- Face of a bench RF generator; it carries the unit on two uprights. 300 a year, in room air.
- Datum: middle of the bottom edge; x to the right, z up, in mm.
- Uprights: M4 screws at x ±187, z 17.5 and 87.5. Each lower screw pulls, and each upper ear is pressed forward, with up to 65 N.
- Case behind, 360 wide: flush M4 countersunk screws at x ±166.5 and −7, z 15 and 90.
- Display opening in the sheet behind: 68 × 38, centred at (−99, 62).
- 16 mm push buttons at x −129, −99 and −69, z 17.
- 6 mm lamps at x −154, z 76.5 and 61.5.
- M10 bushes at (−30, 52.5), (98.5, 48.5) and (141, 48.5).
- The last two carry 34 mm knobs, each needing a permanent scale all round.
- Room: 430 wide, 120 high.

The panel is both a bracket and a face, so it is 3.04 mm aluminium, 390 × 105 mm. With 65 N at an ear and 20.5 mm to the case screws, a 30 mm strip, less the 8.4 mm countersink, sees 65 × 20.5/33 = 40 MPa.

A laser cuts the outline and openings, which needs no tool. The ears have 10 × 5 mm slots, giving the M4 screws sideways play. Control holes are 0.3 mm over their threads. The 77 × 45.5 mm window leaves a border round the display opening, so small errors between the sheets do not hide the picture.

The 90° countersinks are 8.4 mm wide and 1.95 mm deep, which leaves 1.09 mm of straight hole under the heads. Each scale has ten radial marks from 18.3 to 21.7 mm radius, just outside the knob's 17 mm. They are engraved 0.7 mm deep so that powder coating does not fill them.

The model, in CadQuery:

```python
"""Front panel, drawn flat: the brief's z is y here, and the front face lies at z = 0, facing +z."""

import cadquery as cq

WIDTH = 390
HEIGHT = 105
PANEL_T = 3.04
EAR_X, EAR_Z, EAR_SLOT = 187, (17.5, 87.5), (10, 5)
SCREW_X, MIDDLE_SCREW_X, SCREW_Z = 166.5, -7, (15, 90)
SINK_M4 = (4.5, 8.4)
DISPLAY = (-99, 62)
WINDOW = (77, 45.5)
BUTTON_Z = 17
BUTTON_PITCH = 30
LAMP_X = -154
LAMP_Z = (76.5, 61.5)
BUTTON_THREAD, LAMP_THREAD, BUSH_THREAD = 16, 6, 10
POT, LOAD_X, TUNE_X, SHAFT_Z = (-30, 52.5), 98.5, 141, 48.5
TICKS, TICK_R, TICK, TICK_DEPTH = 10, 20, (3.4, 1.2), 0.7
BUTTONS = [(DISPLAY[0] + i * BUTTON_PITCH, BUTTON_Z) for i in (-1, 0, 1)]
LAMPS = [(LAMP_X, z) for z in LAMP_Z]
DIALS = [(LOAD_X, SHAFT_Z), (TUNE_X, SHAFT_Z)]
OUTER_SCREWS = [(x, z) for x in (-SCREW_X, SCREW_X) for z in SCREW_Z]
MIDDLE_SCREWS = [(MIDDLE_SCREW_X, z) for z in SCREW_Z]


def control_holes(panel):
    for places, thread in ((BUTTONS, BUTTON_THREAD), (LAMPS, LAMP_THREAD), ([POT, *DIALS], BUSH_THREAD)):
        panel = panel.pushPoints(places).hole(thread + 2 * 0.15)
    return panel


window = cq.Sketch().rect(*WINDOW).vertices().fillet(0.5).reset()

panel = (
    cq.Workplane("XY")
    .pushPoints([(0, HEIGHT / 2)])
    .rect(WIDTH, HEIGHT)
    .extrude(-PANEL_T)
    .edges("|Z")
    .fillet(1)
    .pushPoints([(x, z) for x in (-EAR_X, EAR_X) for z in EAR_Z])
    .slot2D(*EAR_SLOT)
    .cutThruAll()
    .pushPoints([DISPLAY])
    .placeSketch(window)
    .cutThruAll()
)
panel = control_holes(panel)
panel = panel.pushPoints(OUTER_SCREWS + MIDDLE_SCREWS).cskHole(*SINK_M4, 90)

for x, z in DIALS:
    ticks = (
        cq.Workplane("XY", origin=(x, z, 0))
        .polarArray(TICK_R, 90, 360, TICKS)
        .slot2D(*TICK)
        .extrude(-TICK_DEPTH)
    )
    panel = panel.cut(ticks)

result = panel
```
